Hinge pin for the valve drive of a model steam engine; the owner must be able to take it out with a screwdriver.

- Fork: 7 mm round, with a 2.2 mm slot through its middle. One cheek has a 3 mm reamed hole, the other an M2 thread right through.
- Link: an eye 2 mm thick with a 3 mm hole, swinging in the slot by 2.4° each way.
- Load: about 5 N at the eye, reversing up to 1,500 times a minute.
- The pin must be locked to the fork without squeezing the cheeks together.
- It gets oil and some condensate.

50 are needed a year.

If an ordinary screw were tightened here, it would draw the cheeks together on the eye. A shoulder screw avoids that: its shank passes through the reamed cheek and the slot, and its shoulder tightens against the tapped cheek's inner face. A thread locker that a screwdriver can undo, put on the degreased thread only, keeps the reversing load from working it loose.

That path is 2.4 + 2.2 = 4.6 mm, so the shank is 4.7 mm long and the head stays 0.1 mm clear. The shank's 2.96 mm diameter gives the eye 0.04 mm of running play.

The M2 end is 2.7 mm long, just through the cheek, with a relief of 1.5 mm diameter at the shoulder. This is the weakest section. The thread takes hold 1 mm below the shoulder, so even with no help from the reamed cheek or the shoulder, the relief sees 5 N x 2.1 mm / 0.33 mm³ = 32 MPa. Tightening to 0.05 N·m adds a pull of about 125 N, or 71 MPa. Half-hard brass C360 carries both easily: it yields at about 310 MPa, and its fatigue strength, which is what counts for the reversing 32 MPa, is about 140 MPa.

The head is 3.8 mm across with a 0.5 mm screwdriver slot. The part is turned from bar, and the slot is then sawn.

The part in CadQuery (millimetres):

```python
"""Pivot screw."""

import cadquery as cq

RUN = 0.04  # running play, off the shaft
FLOAT = 0.2  # side play of rods in their forks
EDGE = 0.3  # broken edges
PITCH = {2: 0.4, 2.5: 0.45, 3: 0.5, 4: 0.7, 5: 0.5, 7: 0.5}
HEAD = {2: (3.8, 1.3, 0.5), 2.5: (4.5, 1.6, 0.6), 3: (5.5, 2, 0.8)}  # DIN 84: diameter, height, slot
RELIEF_W = 1  # thread relief or run-out at a shoulder
PIN_D = 3  # nominal diameter of the shank, and of the holes it runs in
LINK_T = 2
VALVE_CLEVIS_D = 7
SHEAVE_W = LINK_T + FLOAT


def root(d):
    """Diameter of the relief behind an outside thread."""
    return round(d - 1.3 * PITCH[d], 1)


def slotted_head(d):
    across, high, slot = HEAD[d]
    blank = cq.Workplane("XY").circle(across / 2).extrude(high).faces(">Z").edges().fillet(EDGE)
    return blank.cut(cq.Workplane("XY", origin=(0, 0, high)).box(2 * across, slot, high))


def threaded_end(d, length):
    """A thread down from z = 0, with a relief at its shoulder."""
    relief = cq.Workplane("XY").circle(root(d) / 2).extrude(-RELIEF_W)
    thread = (
        cq.Workplane("XY", origin=(0, 0, -length))
        .circle(d / 2)
        .extrude(length - RELIEF_W)
        .faces("<Z")
        .edges()
        .chamfer(EDGE)
    )
    return relief.union(thread)


def make_shoulder_screw(shank_d, shank_l, thread_l, head):
    """A plain shank above z = 0, and an M2 thread below."""
    return (
        cq.Workplane("XY")
        .circle(shank_d / 2)
        .extrude(shank_l)
        .union(threaded_end(2, thread_l))
        .union(slotted_head(head).translate((0, 0, shank_l)))
    )


def clevis_pin(across, slot, head):
    """Sizes of a pin whose shoulder is tightened on the fork's tapped cheek; its head stands clear of the other."""
    return PIN_D - RUN, (across + slot + FLOAT) / 2, (across - slot) / 2 + EDGE, head


PIVOT_SCREW = clevis_pin(VALVE_CLEVIS_D, SHEAVE_W, 2)

result = make_shoulder_screw(*PIVOT_SCREW)
```
